Under the mower's red stop button we need a base that guides it, holds its two springs and two switches, and takes a 200 N blow. Rain gets past the button. 60,000 a year.

Datum: the mouths of two bosses in the top cover, 59 either side of the button's centre, for 2.9 mm thread-forming screws from below; heights count upward.
- **Button:** a hollow cap, 96 x 45 outside and 92 x 41 inside at its mouth, with a flange 76 x 50. The flange has its underside at 7, and must stop after 2 mm of travel. Guide pins at ±33, 3.5 in diameter tapering to 3.15, end at 0.5.
- **Springs:** round the pins, 8.0 inside, 9.4 outside, 18.5 long as fitted, seated at 0.
- **Switches:** 13 x 6 x 7, at ±13, standing on 0. Plungers reach 11; the button's posts start at 11.3.
- **Chassis roof:** a flat face at −6, able to take the blow.

A 200 N blow should not hang on two small screws, so the base passes it straight through. Two ribs, 70 mm long, stop the button's flange after its 2 mm. Two more stand directly below them and end 0.2 mm above the chassis roof. On the upper pair the pressure is about 200 / (2 x 70 x 1.7) = 0.8 MPa.

The rest is a 2.5 mm plate, 100 x 50, with an ear for each screw. Two towers, 12 mm high, guide the pins in bores that taper from 3.8 mm, and centre the springs on their 7.6 mm outsides. The bores run through the plate, so the pins can travel into it and no water stands in them.

Each switch is pressed into a pocket 3 mm deep, between crush ribs, and needs no screws or glue. A plain pocket 0.05 mm undersize is too small a squeeze to rely on: pocket and switch case can each be off by about 0.1 mm, which would leave a switch up to 0.15 mm loose. So the pocket is 13.2 x 6.2, with two small crush ribs on each long side that leave 5.75 between them. The squeeze is 0.05 to 0.45 mm. The ribs end in cones, which lead the switch in.

ASA stands the weather. All features draw straight up or down, so the mould needs no slides.

The model, in CadQuery:

```python
"""Stop base. Guides the stop button, and carries its springs and switches.

The mouths of the cover's bosses, from which the brief counts heights, lie here at z = -9 (STOP_FLOOR).
"""

import cadquery as cq

ROOF = -15  # the upper chassis under the cover
STOP_W = 96
STOP_L = 45
STOP_TRAVEL, STOP_FLOOR, STOP_SCREW_X, STOP_SPRING_X, STOP_SWITCH_X = 2, -9, 59, 33, 13

screws = [(-STOP_SCREW_X, 0), (STOP_SCREW_X, 0)]
springs = [(-STOP_SPRING_X, 0), (STOP_SPRING_X, 0)]
switches = [(-STOP_SWITCH_X, 0), (STOP_SWITCH_X, 0)]
ribs = [(0, -STOP_L / 2 - 0.5), (0, STOP_L / 2 + 0.5)]
grips = [(x + a * 4, b * 3.375) for x, _ in switches for a in (-1, 1) for b in (-1, 1)]

floor = cq.Workplane("XY", origin=(0, 0, STOP_FLOOR))

# plate with its screw ears
p = (
    floor.rect(STOP_W + 4, STOP_L + 5)
    .extrude(-2.5)
    .edges("|Z")
    .fillet(8)
    .union(floor.slot2D(2 * STOP_SCREW_X + 10, 10).extrude(-2.5))
    .pushPoints(screws)
    .hole(3.4)
)

# spring pegs, bored from the top
p = p.pushPoints(springs).circle(7.6 / 2).extrude(12, taper=1)
p = p.cut(
    cq.Workplane("XY", origin=(0, 0, STOP_FLOOR + 12))
    .pushPoints(springs)
    .circle(3.8 / 2)
    .extrude(-14.5, taper=0.55)
)

# switch sockets
walls = cq.Sketch().push(switches).rect(16.6, 9.6).reset().vertices().fillet(1)
p = p.union(floor.placeSketch(walls).extrude(3, taper=2))
p = p.cut(floor.pushPoints(switches).rect(13.2, 6.2).extrude(-STOP_FLOOR))

# crush ribs, 5.75 apart, grip the switch; their cones lead it in
p = p.union(floor.pushPoints(grips).circle(0.5).extrude(2.4))
p = p.union(
    cq.Workplane("XY", origin=(0, 0, STOP_FLOOR + 2.4))
    .pushPoints(grips)
    .circle(0.5)
    .extrude(0.5, taper=30)
)

# the button bottoms here
p = p.union(floor.pushPoints(ribs).rect(70, 1.8).extrude(-2 - STOP_TRAVEL - STOP_FLOOR, taper=0.6))

# a blow goes on into the chassis
p = p.union(
    cq.Workplane("XY", origin=(0, 0, STOP_FLOOR - 2.5))
    .pushPoints(ribs)
    .rect(70, 1.8)
    .extrude(ROOF + 0.2 - (STOP_FLOOR - 2.5), taper=0.6)
)

result = p
```
